- Ends the swing of a robot's turret if the controller fails. It must survive the drive's full push, yet give way before the iron castings in a real crash, and then be replaced on site.
- Datum: the mouth of a socket in the turret's underside, 207 mm from the vertical axis; the pin points down.
- The socket is 26 mm across and 38 mm deep, with an M8 thread 13 mm deep in its floor.
- Counterpart: a fixed lug on the base, whose top reaches to 9 mm below the mouth. It is struck from either side.
- A polyurethane sleeve, 36 mm outside and 29 mm long, starts at the mouth and softens the blow.
- Drive's peak: 4,900 N m, which is 24 kN on the pin. The castings stand about 50 kN.
- Access only from below.
- Indoors, dusty; 300 a year, plus spares.

The sleeve meets the lug from 9 to 29 mm below the mouth, so the push acts about 19 mm out: 24 kN × 19 mm = 456 N m.

The pin is turned from tempered 42CrMo4, which yields near 750 MPa. A stem of 21 mm with a 14 mm bore has a section modulus of 730 mm³, so the drive's peak gives 625 MPa and the pin stays straight. It should fold at 40 to 50 kN, to be tested; the bore is what brings this below the castings' limit.

The shank is thicker, 26 mm, and 38 mm deep. It fills its socket to the mouth, so the bend happens in the stem and not in the iron.

One M8 screw goes up through the bore. Its head seats 14 mm inside the shank, above the part that bends, so it takes none of the blow. Its 6 mm key has 3.5 mm of room all round in the bore, so a stem bent by more than about 6° bars the way. Such a stem is first sawn off 5 mm below the mouth, which frees the screw and leaves a stub to pull the shank out by. A coned head, 25 mm across, holds the sleeve on. The stem's corners have a 2 mm radius, and the steel is blackened against rust.

CAD program (CadQuery, mm):

```python
"""J1 stop pin, drawn upside down: z = 0 is the socket's mouth, and the stem, which hangs down in use, points to +z."""

import cadquery as cq

PILOT_PLAY = 0.04
CLEARANCE = {3: 3.4, 4: 4.5, 5: 5.5, 6: 6.6, 8: 9, 10: 11, 12: 13.5, 16: 17.5, 20: 22}
COUNTERBORE = {4: 8, 5: 10, 6: 11, 8: 14, 10: 17}

# A stop pin: a thick shank in the casting, and a thinner, hollow stem that bends first
SHANK = 26
DEPTH = 38
STEM = 21

STOP_OUT = 32
STOP_HEAD_H = 3
STOP_FILLET = 2
STOP_SCREW = 8
STOP_SCREW_Z = -14

shank, head = (SHANK - PILOT_PLAY) / 2, STEM / 2 + STOP_FILLET

pin = (
    cq.Workplane("XZ")
    .moveTo(0, -DEPTH)
    .lineTo(shank - 1, -DEPTH)
    .lineTo(shank, 1 - DEPTH)
    .lineTo(shank, 0)
    .lineTo(head, 0)
    # The stem, where the sleeve lies.
    .tangentArcPoint((-STOP_FILLET, STOP_FILLET))
    .lineTo(STEM / 2, STOP_OUT - STOP_HEAD_H - STOP_FILLET)
    .tangentArcPoint((STOP_FILLET, STOP_FILLET))
    .lineTo(head, STOP_OUT - 2)
    .lineTo(head - 2, STOP_OUT)
    .lineTo(0, STOP_OUT)
    .close()
    .revolve(360, (0, 0), (0, 1))
)

# counterbore and screw hole
result = (
    pin.faces(">Z")
    .workplane(origin=(0, 0, STOP_OUT))
    .cboreHole(CLEARANCE[STOP_SCREW], COUNTERBORE[STOP_SCREW], STOP_OUT - STOP_SCREW_Z)
)
```
